Design the conductor between a battery's management unit and its circuit breaker: 157 A continuous, 1,000 a year.

Origin: the middle of the breaker's clamp mouth, on the clamp's floor. Axes: x to the right, y out of the mouth toward the lid, z up.

- Clamp: 12 mm wide, 14 mm deep and 10 mm high, with a screw pressing from above.
- Management unit: a 25 mm wide upright tab whose face, toward the lid, lies at y 52.7. Its M8 thread is at x 61, z −12; the bolt is tightened to 12 N m.

The two ends may be 1 mm out of place to each other in any direction. Neither that nor the bolt's torque may load the breaker's clamp. The lid is at y 90. The part is clamped into the breaker on the bench and goes in together with it. It will be sleeved between the ends.

A rigid bar would pass every misfit and the bolt's twist into the clamp. So this is a stack of 25 copper foils of 0.2 mm, laid over a former and pressure welded solid only at tongue and lug. Between them the foils flex.

- The strap is 16 × 5 mm, 80 mm², which gives 2.0 A/mm².
- The tongue is 11.5 mm wide for the 12 mm mouth, and reaches the full 14 mm in, with 3 mm free before the shoulder. Its 57.5 mm² runs at 2.7 A/mm², over a short length.
- From the clamp the strap runs toward the lid, turns down and then goes sideways to the tab. This L shape gives it length to flex in more than one direction.
- The lug is 25 × 25 mm, matching the tab. Its 10 mm hole lets the M8 bolt sit 1 mm off centre.

The whole part is tinned.

CAD program (CadQuery, mm):

```python
"""BMS link. From the BMS's P- bar straight into the breaker. Its foils are welded solid at tongue and lug, and flex between them.

Here y = 0 is the face of the management unit's tab, so the clamp's mouth lies at y = -52.7; x and z are the brief's.
"""

import cadquery as cq

WIDE_CLEAR = {3: 3.6, 4: 5, 5: 6.4, 6: 7.4, 8: 10}  # across bends and welds
DEPTH = 250
HEIGHT = 705
SHEET = 2
UNDER_Y = -DEPTH / 2
FLOOR_Y = UNDER_Y + SHEET
CEILING = HEIGHT - SHEET
CELL_H = 204.6
POLE_H = 2.6
FLOOR_LINER_T = 1
CELL_Y = FLOOR_Y + FLOOR_LINER_T
POLE_Y = CELL_Y + CELL_H + POLE_H  # all bars that are bolted from the lid's side lie on this plane
BREAKER_AT = (-171, -10)
BREAKER_L = 85
CAGE = (12, 14, 10)
BAR_W = 25
BAR_T = 3
BAR_CORNER = 3
INSULATOR_H = 25
BAR_TOP = CEILING - INSULATOR_H  # bars under the panel hang from this level
JOINT_Z = BAR_TOP - 20  # the row of M8 joints that face the lid
TONGUE_W, TONGUE_T, TONGUE_IN, TONGUE_FREE, TONGUE_FILLET = CAGE[0] - 0.5, 5, CAGE[1], 3, 2  # each tongue is pushed home in its cage
TONGUE_TOP = BAR_TOP - BAR_T
STRAP_W = 16
STRAP_CORNER = 8
PACK_BAR_X = -110


def tongue():
    """For a cage of the breaker. It stands on a shoulder at y = 0 and points to -y."""
    half, length, r = TONGUE_W / 2, TONGUE_FREE + TONGUE_IN, TONGUE_FILLET
    return (
        cq.Workplane("XY")
        .moveTo(0, -length)
        .lineTo(half - r, -length)
        .tangentArcPoint((half, -length + r), relative=False)
        .lineTo(half, -r)
        .tangentArcPoint((half + r, 0), relative=False)
        .lineTo(0, 0)
        .mirrorY()
        .extrude(TONGUE_T)
    )


STRAP_RUN, STRAP_ARM = POLE_Y - BREAKER_AT[1] - BREAKER_L / 2 - TONGUE_FREE, PACK_BAR_X - BREAKER_AT[0]
STRAP_DROP = JOINT_Z - (TONGUE_TOP - TONGUE_T)


def strap(run, arm):
    """The BMS link between its ends. It lies on z = 0, turns down at y = 0 and runs on along x."""
    t, half, bottom = TONGUE_T, STRAP_W / 2, STRAP_DROP - BAR_W / 2
    top = bottom + STRAP_W
    bend = (
        cq.Workplane("YZ")
        .moveTo(-run, 0)
        .lineTo(-t, 0)
        .tangentArcPoint((0, -t), relative=False)
        .lineTo(0, STRAP_DROP)
        .lineTo(t, STRAP_DROP)
        .lineTo(t, -t)
        .tangentArcPoint((-t, t), relative=False)
        .lineTo(-run, t)
        .close()
        .extrude(half, both=True)
    )
    elbow = (
        cq.Workplane("XZ")
        .moveTo(-half, -t)
        .lineTo(-half, bottom + STRAP_CORNER)
        .tangentArcPoint((-half + STRAP_CORNER, bottom), relative=False)
        .lineTo(arm, bottom)
        .lineTo(arm, top)
        .lineTo(half + BAR_CORNER, top)
        .tangentArcPoint((half, top + BAR_CORNER), relative=False)
        .lineTo(half, -t)
        .close()
        .extrude(-t)
    )
    return bend.union(elbow)


lug = (
    cq.Workplane("XZ")
    .center(STRAP_ARM, STRAP_DROP)
    .rect(BAR_W, BAR_W)
    .extrude(-TONGUE_T)
    .edges("|Y")
    .fillet(BAR_CORNER)
)
hole = cq.Workplane("XZ").center(STRAP_ARM, STRAP_DROP).circle(WIDE_CLEAR[8] / 2).extrude(-TONGUE_T)

result = (
    strap(STRAP_RUN, STRAP_ARM)
    .union(tongue().translate((0, -STRAP_RUN, 0)))
    .union(lug)
    .cut(hole)
)
```
